On a patient lift, this cross member joins the two underarm supports to the tilting chest frame. Datum: its own middle.

Each support ends in a slide, a 45 x 25 mm box tube 138 mm long, that must go in from the side and be clamped at four settings. Its outer end then stands 143, 163, 183 or 203 mm out. The slide's pair of M8 threads lies 96 mm in from that end, 9 mm above and below its centre line.

A 3 mm backplate covers the carer's side, where the screws go in. It carries an M10 x 1 nut for a sprung index pin, 124 mm out on each side. Two 5 mm plates, 15 to 20 mm out, are welded all round the member through openings of 50.6 x 30.6 mm.

Each side hangs 590 N, up to 260 mm out and 330 mm toward the user. The chest pad in front is 270 mm wide. 1,000 a year.

The slides have to go inside, and the load both bends and twists, so a closed box is right. Tube of 50 x 30 with a 2 mm wall has an inside of 46 x 26 mm and leaves the slides 1 mm of play. It also fills the welded plates' openings.

At the widest setting 590 N acts 240 mm outside the plates: 142 N m, or about 60 MPa when the frame's tilt turns the load toward a corner of the box. The twist is 590 x 0.330 = 195 N m, which gives 195,000 / (2 x 48 x 28 x 2) = 36 MPa of shear. S355 has plenty in hand.

I saw it to 270 mm, the pad's width. At the widest setting each slide is then still 70 mm inside.

The clamp holes follow from the settings: 47, 67, 87 and 107 mm out, in pairs 18 mm apart, 9 mm in diameter. With a 10.5 mm hole at 124 mm for each index pin, they go through the carer's wall only. I drill them after welding, through the backplate's holes, so that the two agree. The index pins' nuts are welded on only then, as the 10.5 mm drill would cut away their threads.

CAD program (CadQuery, mm):

```python
"""Chest beam. Its middle is the origin: Z runs along it, X points up, and -Y toward the carer."""

import cadquery as cq

web = 4
plate = 6
box_w, box_h, box_r = 50, 30, 4
leg_d = 28
clearance = {3: 3.4, 4: 4.5, 5: 5.5, 6: 6.6, 8: 9, 10: 11}
beam_y = 135
beam_wall = 2
slide_nut = 96
nut_rows = (-9, 9)
plunger_y = 124
plunger_hole = 10.5
chest_widths, chest_width = (300, 340, 380, 420), 380  # the settings between the bolsters, and the one in use
bolster_w = 100
core_boss_l = 33
bolster_y = (chest_width + bolster_w) / 2
gusset_y = bolster_y - leg_d / 2
end_y = gusset_y - web - core_boss_l - plate
slide_ends = [end_y + (width - chest_width) / 2 for width in chest_widths]
width_holes = [(row, side * (end - slide_nut)) for side in (-1, 1) for end in slide_ends for row in nut_rows]

bore = (
    cq.Workplane("XY")
    .box(box_w - 2 * beam_wall, box_h - 2 * beam_wall, 2 * beam_y)
    .edges("|Z")
    .fillet(box_r - beam_wall)
)

beam = (
    cq.Workplane("XY")
    .box(box_w, box_h, 2 * beam_y)
    .edges("|Z")
    .fillet(box_r)
    .cut(bore)
    .copyWorkplane(cq.Workplane("XZ", origin=(0, -box_h / 2, 0)))
    .pushPoints(width_holes)
    .hole(clearance[8], 2 * beam_wall)
    .pushPoints([(0, way * plunger_y) for way in (-1, 1)])
    .hole(plunger_hole, 2 * beam_wall)
)

result = beam
```
